- Every crawler chain needs one joint that can be opened. This part closes it.
- Measured from the chain's middle: two links with 22 mm eyes, outer faces at ±57 mm. Between them lies a bush with a 22.4 mm bore, which turns on this part in grease.
- The part must stay fast in the links, and must not work out sideways even if its grip loosens.
- Fixed guards stand at ±70 mm.
- Chain pull: 36 kN rated, 45 at peak.
- A fitter has to know it from the other joints and push it out from one side.
- Grit, water, shocks; 400 a year.

It is a headed pin, turned in 42CrMo4. The shank is 22.08 mm, an interference of 0.08 mm in the links' eyes, while the bush keeps 0.32 mm for grease. The peak pull shears it in two planes: 45,000 / (2 x 383) = 59 MPa.

A head 30 mm across and 5 thick stops against one link and marks the joint. At the other end the shank runs on to 66 mm, and a 4 mm cross hole at 60 takes a spring pin just outside the link. So it can't leave either way, even with a loose fit. Both ends stay inside the guards, by 4 mm at the tail and 8 at the head.

The shank is induction hardened where the bush turns on it, then ground. The hardening stops 4 mm inside the links' outer faces, so head and drilled tail stay tough. Once the spring pin is out, the fitter presses on the tail.

CAD program (CadQuery, mm):

```python
"""Master pin."""

import cadquery as cq

PIN_D = 22
PRESS = 0.08
LINK_OUTER = 57
MASTER_TAIL = 66
MASTER_HEAD = 62
MASTER_LOCK = 60

pin = (
    cq.Workplane("XY", origin=(0, 0, -MASTER_TAIL))
    .circle((PIN_D + PRESS) / 2)
    .extrude(MASTER_TAIL + LINK_OUTER)
    .faces(">Z")
    .workplane()
    .circle(30 / 2)
    .extrude(MASTER_HEAD - LINK_OUTER)
    .faces("<Z or >Z")
    .edges()
    .chamfer(1)
)
lock_hole = (
    cq.Workplane("XZ", origin=(0, 0, -MASTER_LOCK))
    .circle(2)
    .extrude(PIN_D, both=True)
)

result = pin.cut(lock_hole)
```
